We need the fixed half of a slip clutch in a toy car's gearbox. It turns with the steel axle, and a loose gear drives it until the torque reaches about 0.15 N m.

Measure along the axle from the gear's end face. Six ramps stand on that face, 1 mm high between radii of 5 and 8 mm, 2.8 mm wide at the root and 0.8 at the top, with 45-degree flanks. A spring behind the gear pushes it at your part with 13 N, and 15 N when the ramps ride out. The axle is 5.7 mm thick up to 0.3 mm past the face, then 5.2 with a diamond knurl up to 7.2 mm, and 5.0 beyond, from where your part is fitted. A bearing begins at 8.5 mm. A pinion beside the axle leaves a radius of 10 mm.

It slips often, whenever a child forces the wheels. 300,000 a year, greased, indoors.

Sliding under load again and again calls for acetal: it wears slowly and needs little grease. It is moulded, so the notches cost nothing extra.

The working face is a disc, 18 mm across and 2.8 thick, with six notches to match the ramps, 0.03 mm wider on each flank. At 15 N, a mean radius of 6.5 mm and a friction of 0.2, the 45-degree flanks let go at 15 × 6.5 × 1.2/0.8 = 146 N mm, which is the torque wanted.

Behind the disc a sleeve brings the length to 7.5 mm. Its 5.12 mm bore slides freely over the 5.0 mm axle, then grips the 5.2 mm knurl by 0.08 mm. A shallow recess, 6.1 mm across, lets the hub stop on the axle's step with its face level with the gear's, so the spring's length is set without adjustment. The spring pushes the hub away from that step, so the knurl has to hold 15 N as well as the torque.

CAD program (CadQuery, mm):

```python
"""Clutch hub. It passes freely along the axle, and is pressed on its diamond knurl as far as the step. The axle lies along z, and the gear's end face is at z = 18."""

import cadquery as cq

CLUTCH_X = (18, 25.5)
RAMPS = 6
RAMP_H = 1
GEAR_SEAT = 5.7
CLUTCH_SEAT = 5.2


def ramps(gap):
    """The clutch's teeth, with flanks of 45 degrees."""
    z = CLUTCH_X[0]
    tooth = (
        cq.Workplane("YZ")
        .workplane(offset=5 - 10 * gap)
        .polyline([(-1.4 - gap, z), (1.4 + gap, z), (0.4 + gap, z + RAMP_H), (-0.4 - gap, z + RAMP_H)])
        .close()
        .extrude(3 + 20 * gap)
    )
    teeth = tooth
    for k in range(1, RAMPS):
        teeth = teeth.union(tooth.rotate((0, 0, 0), (0, 0, 1), 360 * k / RAMPS))
    return teeth


(z0, z1), bore = CLUTCH_X, CLUTCH_SEAT / 2 - 0.04
hub = (
    cq.Workplane("XZ")
    .polyline([
        (GEAR_SEAT / 2 + 0.4, z0),
        (9, z0),
        (9, z0 + 2.8),
        (4.9, z0 + 2.8),
        (4.8, z1),
        (bore, z1),
        (bore, z0 + 0.5),
        (bore + 0.12, z0 + 0.3),
        (GEAR_SEAT / 2 + 0.2, z0 + 0.3),
    ])
    .close()
    .revolve(360, (0, 0, 0), (0, 1, 0))
    .edges(cq.selectors.RadiusNthSelector(-2))  # the foot of the sleeve
    .fillet(0.5)
    .cut(ramps(0.03))
)

result = hub
```
